Copper fuse contacts lose their grip when they stay warm for years. Please add a separate spring that keeps ours closed on the fuse blade.

The contact is a U of 2 mm copper strip, 8.2 mm wide. Measured forwards from its back face, it is 22.5 mm wide outside near the back, and its legs lean towards each other. At 18 mm the outsides are 10.6 mm apart, and at 20 mm the legs pinch the blade. A blade pushes each leg out by 0.5 mm there, every time a fuse is fitted.

The spring goes on from the side, along the width of the strip, before the contact is put in its housing. There it has 1.1 mm of room behind the contact's back face, and side walls 28 mm apart. It must stay in place by itself. The place is dry, but warm from a fuse that gives off 6.6 W. Quantity: 60,000 a year.

The force should act where the blade is pinched, and should not fade with heat. Hard stainless 301 strip keeps its tension far better than copper, and needs no plating in a dry cabinet.

The clip is a U that embraces the contact from behind. Its arms lean in more steeply than the copper legs: 5 mm from the back they still stand about 0.6 mm off, and they touch only with their ends, at 18 mm. So the force arrives 2 mm from the pinch and is not wasted on the stiff root of the legs.

The strip is 0.8 mm thick, which fits the 1.1 mm behind the contact, and 8 mm wide, so it stays within the copper's 8.2. The corners have an inside radius of 3.3 mm, about four thicknesses, because hard strip cracks in tighter bends. Over them the clip is 25.9 mm wide, about 1 mm clear of each wall.

It is blanked and then formed closer than it sits, so it grips the contact before any blade is in. How much closer is to be settled on samples.

The model, in CadQuery:

```python
"""Jaw spring."""

import math

import cadquery as cq

CLIP_T, CLIP_R, CLIP_W = 0.8, 3.3, 8
CLIP_ARM = [(14.8, -0.5), (5.55, 18.2)]


def and_left(points):
    return [(-u, v) for u, v in points[::-1]] + points


# Half the thickness to each side of the arm's centre line, mitred at the corner
(corner_x, corner_z), (tip_x, tip_z) = CLIP_ARM
length = math.hypot(tip_x - corner_x, tip_z - corner_z)
normal_x = (tip_z - corner_z) / length
normal_z = (corner_x - tip_x) / length
h = CLIP_T / 2
mitre = h * (1 + normal_z) / normal_x

section = [
    (corner_x + mitre, corner_z - h),
    (tip_x + h * normal_x, tip_z + h * normal_z),
    (tip_x - h * normal_x, tip_z - h * normal_z),
    (corner_x - mitre, corner_z + h),
]

clip = cq.Workplane("XZ").polyline(and_left(section)).close().extrude(CLIP_W / 2, both=True)

# Inside of the bends, then the outside
clip = clip.edges("|Y").edges(">>Z[1]").fillet(CLIP_R)
clip = clip.edges("|Y").edges("<Z").fillet(CLIP_R + CLIP_T)

result = clip
```
